Two of these plates, one on each side of a leg, form a foot of a cargo multicopter. Take the ground and the foot's centreline as datum. The plate lies on the leg's flat side and is held by two M6 bolts on the centreline, 54 and 84 mm up. At ±161 mm along the foot it holds the ends of two cross bars with M5 screws, 9 mm up; the bars' end faces are 21.7 mm farther out than the leg's side. The bars carry 18 mm rubber pads, which alone may touch flat ground. A foot takes 5.2 kN upright and 1,000 N sideways at once. Eighty a year.

Sideways load is what hurts a thin upright plate: it bends the wings out of their plane. I estimate 380 to 435 MPa in 4 mm sheet with both loads together. That is far over 5052 and 6061, so the plate is 7075-T6, at 470 MPa.

It is a low triangle, 336 mm long and 94 mm high, laser-cut. The middle 75 mm stays flat on the leg. From there each wing flares 12° outward and then turns parallel again, so that the bar's end meets a square face.

This hard alloy cracks in tight bends. The four kinks have a 20 mm inside radius, five thicknesses, and lie across the grain.

The tips end 2 mm above the ground and the lower edge rises to 18 mm in the middle, so the pads touch first. A window in each wing and a slot under the bolts take out weight.

The part in build123d (millimetres):

```python
"""Foot cheek. A pierced triangle, flat on the leg in the middle and flared toward both tips; y is up, z away from the leg."""

from math import radians, tan
from build123d import *

CLEAR = {3: 3.4, 4: 4.5, 5: 5.5, 6: 6.6}  # ISO 273 medium holes
FOOT_BOLT_Z = (54, 84)
FOOT_T, FOOT_APEX_R, FOOT_TIP_R, FOOT_ARCH = 4, 12, 7, 18
FOOT_FLARE, FOOT_KINKS = 12, (40, 142)
FOOT_KINK_R = 20  # five thicknesses, as 7075-T6 needs
FOOT_WINDOW = [(54, 24), (126, 15), (54, 54)]
FOOT_SLOT_L, FOOT_SLOT_W, FOOT_SLOT_Z = 48, 12, 34
FOOT_BAR_X = 161
PAD_D = 18
FOOT_SPREAD = (FOOT_KINKS[1] - FOOT_KINKS[0]) * tan(radians(FOOT_FLARE))


def bent_section(points, thickness, radius):
    """The section of a sheet whose middle runs through points, with that inside bend radius."""
    with BuildSketch() as section:
        with BuildLine():
            FilletPolyline(*points, radius=radius + thickness / 2)
        trace(line_width=thickness)
    return section.sketch


near, far = FOOT_KINKS
reach, bar_z, apex_z = FOOT_BAR_X + 2 * FOOT_TIP_R, PAD_D / 2, FOOT_BOLT_Z[1]
half = [(near, FOOT_T / 2), (far, FOOT_T / 2 + FOOT_SPREAD), (reach, FOOT_T / 2 + FOOT_SPREAD)]
section = bent_section([(-x, z) for x, z in reversed(half)] + half, FOOT_T, FOOT_KINK_R)
tip, apex = Vector(FOOT_BAR_X, bar_z), Vector(0, apex_z)
lean = (FOOT_APEX_R - FOOT_TIP_R) / (tip - apex).length
run = (tip - apex).normalized()
normal = run * lean + Vector(-run.Y, run.X) * (1 - lean ** 2) ** 0.5
wing = Plane(Pos(near, 0, FOOT_T / 2) * Rot(0, -FOOT_FLARE, 0))
with BuildPart() as form:
    with BuildSketch():
        with BuildLine():
            crest = RadiusArc((0, apex_z + FOOT_APEX_R), apex + normal * FOOT_APEX_R, FOOT_APEX_R)
            slope = Line(crest @ 1, tip + normal * FOOT_TIP_R)
            toe = RadiusArc(slope @ 1, (FOOT_BAR_X, bar_z - FOOT_TIP_R), FOOT_TIP_R)
            Polyline(toe @ 1, (near / 2, FOOT_ARCH), (0, FOOT_ARCH))
            mirror(about=Plane.YZ)
        make_face()
        with Locations((0, FOOT_SLOT_Z)):
            SlotOverall(FOOT_SLOT_L, FOOT_SLOT_W, mode=Mode.SUBTRACT)
    extrude(amount=FOOT_SPREAD + FOOT_T)
    with BuildSketch(Plane.XZ):
        add(section)
    extrude(amount=-2 * apex_z, mode=Mode.INTERSECT)
with BuildPart() as cheek:
    thicken(form.faces().filter_by(lambda face: face.normal_at().Z < -0.9), -FOOT_T)  # edges square to the sheet
    with BuildSketch(wing) as window:
        Polygon(*[(x - near, y) for x, y in FOOT_WINDOW], align=None)
        fillet(window.vertices(), FOOT_T)
    cutter = extrude(amount=FOOT_T, both=True, mode=Mode.PRIVATE)
    add(cutter, mode=Mode.SUBTRACT)
    mirror(cutter, Plane.YZ, mode=Mode.SUBTRACT)
    with Locations(*[(0, z) for z in FOOT_BOLT_Z]):
        Hole(CLEAR[6] / 2)
    with Locations((-FOOT_BAR_X, bar_z), (FOOT_BAR_X, bar_z)):
        Hole(CLEAR[5] / 2)

result = cheek.part
```
